One side of a tilting camera hangs on a motor shaft, the other on this pivot. The camera's data lead, with its slim plug, has to be threaded through the pivot, so leave at least 3 mm clear right along it.

Take the bearing's outer face as zero and measure inward. The ball bearing has a 5 mm bore and runs from 0 to 2.5 mm. Its inner ring is 6.46 mm across at the face; the outer ring starts at 6.5 mm and stands still. The camera's 5.02 mm bore runs from 4.1 to 7.6 mm, and the pivot turns with it. The pivot goes in from outside, after the camera is in place, and has to stop at the right depth by itself.

The camera weighs about 10 g, but the boxed product gets dropped from 1 m. The lead must not chafe. We build 100,000 a year.

A thin tube with a collar is a lathe part: turned, drilled and parted off from bar in one chucking. I use free-cutting brass, which machines fast and stays stiff with a wall this thin.

The outside is 4.98 mm, so it slips into the bearing with 0.02 mm and into the camera's bore with 0.04 mm, both gaps right for glue. The bore is 3.4 mm. That passes the plug with some margin and leaves a 0.79 mm wall.

Below the collar the pin is 7.6 mm long, so it uses all 3.5 mm of the camera's bore and ends flush with it, where it can't foul anything inside. The collar, 6.4 mm across and 0.8 mm thick, seats on the bearing's inner ring and sets the depth. It is kept smaller than that ring so that it never rubs on the still one. A 0.3 mm chamfer leads the pin in. The edges are tumbled for the lead's sake.

The model, in CadQuery:

```python
"""Trunnion. A hollow pin; its collar bears on z = 0, the bearing's outer face, and inward is -z."""

import cadquery as cq

YOKE_X = (12.4, 18.8)
YOKE_WALL = 1.2
HUB_X = 8.5
TRUNNION, BEARING = (4.98, 3.4, 6.4), (5, 8, 2.5)
TRUNNION_L, TRUNNION_COLLAR_T, TRUNNION_LEAD = YOKE_X[0] + YOKE_WALL + BEARING[2] - HUB_X, 0.8, 0.3


def turned(points):
    """A half section (r, z), turned about z."""
    return cq.Workplane("XZ").polyline(points).close().revolve(360, (0, 0, 0), (0, 1, 0))


(d, bore, collar), lead = TRUNNION, TRUNNION_LEAD
pin = turned([
    (bore / 2, -TRUNNION_L),
    (d / 2 - lead, -TRUNNION_L),
    (d / 2, lead - TRUNNION_L),
    (d / 2, 0),
    (collar / 2, 0),
    (collar / 2, TRUNNION_COLLAR_T),
    (bore / 2, TRUNNION_COLLAR_T),
])

result = pin
```
